Behind an open slot in a cabin's side wall turns a large hose reel, and this guard must keep hands away from it while letting air and light through. The slot is 110 mm wide and runs from 972 to 1,392 mm above the ground. The guard stands 50 mm behind the wall, between a lower rail whose top is at 1,000 mm and an upper rail whose underside is at 1,460 mm. A post limits it 50 mm behind the slot's rear edge. The nearest moving part is more than 100 mm further in. Assume someone pushes on it with 50 N at any point. The yearly need is 40.

A hand must not pass, so the openings are slits 8 mm wide. At most a fingertip enters, and the reel is over 100 mm beyond it.

I cut the guard by laser from 2 mm DC01, 460 mm high to fill the space between the rails, and 255 mm wide. It reaches 50 mm past the slot at the rear and 95 mm at the front, so an arm cannot easily bend round it.

There are two rows of ten upright slits at 20 mm pitch, which leaves 12 mm bars. Each slit is 170 mm long. A 50 N push in the middle of one bar gives 50 × 170/8 over 8 mm³, about 133 MPa. One row of 370 mm slits would more than double that and bend the bars for good, so a 30 mm web divides the rows.

The sheet is welded to both rails and powder coated with them.

The part in FreeCAD (millimetres):

```python
"""Slot guard, drawn lying flat: x runs to the rear from the guard's middle, y up from the lower rail's top (1,000 mm above the ground), z out toward the wall."""

import FreeCAD as App
import Part
from FreeCAD import Vector

TUBE = 60
HALF = TUBE / 2
DECK_Z = 970  # centre of the lower rail, above the ground
DECK_TOP = DECK_Z + HALF
SIDE_RAIL_Z = 1490
PANEL_T = 2
SLOT_GUARD_W = 255
SLOT_GUARD_BARS = (8, 170, 20, 10)


def slot(x, y, w, length, t):
    r, s = w / 2, (length - w) / 2
    a, b = Vector(x + r, y - s, 0), Vector(x + r, y + s, 0)
    c, d = Vector(x - r, y + s, 0), Vector(x - r, y - s, 0)
    outline = Part.Wire([
        Part.LineSegment(a, b).toShape(),
        Part.Arc(b, Vector(x, y + s + r, 0), c).toShape(),
        Part.LineSegment(c, d).toShape(),
        Part.Arc(d, Vector(x, y - s - r, 0), a).toShape(),
    ])
    return Part.Face(outline).extrude(Vector(0, 0, t))


(w, length, pitch, count), high = SLOT_GUARD_BARS, SIDE_RAIL_Z - HALF - DECK_TOP
guard = Part.makeBox(SLOT_GUARD_W, high, PANEL_T, Vector(-SLOT_GUARD_W / 2, 0, 0))
guard = guard.makeFillet(3, [e for e in guard.Edges if e.BoundBox.ZLength > PANEL_T / 2])

slots = []
for i in range(count):
    x = (i - (count - 1) / 2) * pitch
    for side in (-1, 1):
        y = high / 2 + side * (length + 30) / 2
        slots.append(slot(x, y, w, length, PANEL_T))

result = guard.cut(slots)
Part.show(result)
```
